Two rows of 1.2 mm balls run along the sides of a sliding foot in a small gripper. Something has to shut both rows at each end of the foot, or the balls roll out.

Datum is the M1.6 thread in the middle of the foot's end face. The ball rows are centred 2.025 mm either side of it and 0.35 mm above. The foot runs in a channel 4.1 mm wide, whose floor lies 1.5 mm above the thread. A shoulder on the foot lies 1.42 mm below it. When the gripper closes, the opposite foot's stopper comes close, so screw head and all must stay within 0.65 mm of the end face.

The balls only nudge the stopper as the rows creep. We use 20,000 a year, greased, at −10 to 60 °C.

With 0.65 mm of room and almost no load, a flat plate is enough. It is stamped from 0.61 mm stainless 304 strip, then drilled and countersunk. At 20,000 a year a blanking tool earns its place.

The plate is 3.9 mm long, which leaves 0.1 mm to each channel wall and covers 0.52 mm of each ball's width, nearly half. Its height is 2.8 mm, so the lower edge sits 0.02 mm from the foot's shoulder. That shoulder keeps it square, and one screw will do.

The M1.6 countersunk head is about 0.38 mm deep and lies flush within the plate. Corners are rounded to 0.3 mm to suit the punch.

The model, in build123d:

```python
"""Ball stopper. Shuts both tracks at one end of a finger's foot."""

from build123d import *

M2 = 2
M1_6 = 1.6
FLAT_HEAD, CLEAR_HOLE = {M2: 3, M1_6: 2.35}, {M2: 2.2, M1_6: 1.7}  # countersunk heads to JCIS 10-70, holes to ISO 273 fine
STOPPER_L, STOPPER_W, STOPPER_T = 3.9, 2.8, 0.61  # 24 gauge strip
STOPPER_R = 0.3  # corners of a stamping

with BuildPart() as stopper:
    with BuildSketch():
        RectangleRounded(STOPPER_L, STOPPER_W, STOPPER_R)
    extrude(amount=STOPPER_T)
    with Locations((0, 0, STOPPER_T)):
        CounterSinkHole(CLEAR_HOLE[M1_6] / 2, FLAT_HEAD[M1_6] / 2, STOPPER_T, 90)

result = stopper.part
```
